A cabin case of 10 kg, on four small feet, is slid by hand on to this white tier of an indoor robot along the diagonal from (177,-177) to (-177,177), measured in mm from the tier's centre. Four posts below it, at radius 197 on the diagonals, and four above it, at (±197,0), (0,197) and (0,-175), are held by M6 screws, and leads rise through a 22 mm hole at (168,58). The robot may be 600 mm across at most, and five tiers are needed a year.

The case slides straight over two of the lower posts' screws, at (139,-139) and (-139,139), so their heads must lie flush. An M6 countersink 13.6 mm wide goes 3.5 mm deep. In 5 mm sheet that leaves a 1.5 mm land under the head; 3 mm sheet would be cut right through.

The same 5 mm carries the load. If only a strip 200 mm wide worked across the 394 mm between opposite posts, 100 N in the middle would bend it by 0.9 mm at 12 MPa.

I laser cut a 500 mm disc from 5052-H32, which is strong enough for a part with no threads. The two countersunk holes are drilled in a jig, and white powder coat gives the colour. The other six post holes are plain 6.6 mm, since the case passes between those screws.

The part in CadQuery (millimetres):

```python
"""Luggage deck."""

from math import cos, radians, sin
import cadquery as cq

DECK_D = 500  # all cut edges are deburred by hand
WHITE_T = 5
POST_R, REAR_POST_Y = 197, -175
MIDDLE_POSTS = [(POST_R * cos(radians(a)), POST_R * sin(radians(a))) for a in (45, 135, 225, 315)]  # this tier stands on these
LANE_POSTS = MIDDLE_POSTS[1::2]
LANE_COUNTERSINK_D = 13.6  # ISO 10642 M6: the two screws that the suitcase slides over lie flush
UPPER_POSTS = [(POST_R, 0), (-POST_R, 0), (0, POST_R), (0, REAR_POST_Y)]
CABLE_HOLE_D = 22
WHITE_CABLE_HOLE = (168, 58)
CLEARANCE = {3: 3.4, 4: 4.5, 5: 5.5, 6: 6.6}  # ISO 273 medium

result = (
    cq.Workplane("XY")
    .circle(DECK_D / 2)
    .extrude(WHITE_T)
    .faces(">Z")
    .workplane(origin=(0, 0, WHITE_T))
    .pushPoints(MIDDLE_POSTS[::2] + UPPER_POSTS)
    .hole(CLEARANCE[6])
    .pushPoints(LANE_POSTS)
    .cskHole(CLEARANCE[6], LANE_COUNTERSINK_D, 90)
    .pushPoints([WHITE_CABLE_HOLE])
    .hole(CABLE_HOLE_D)
)
```
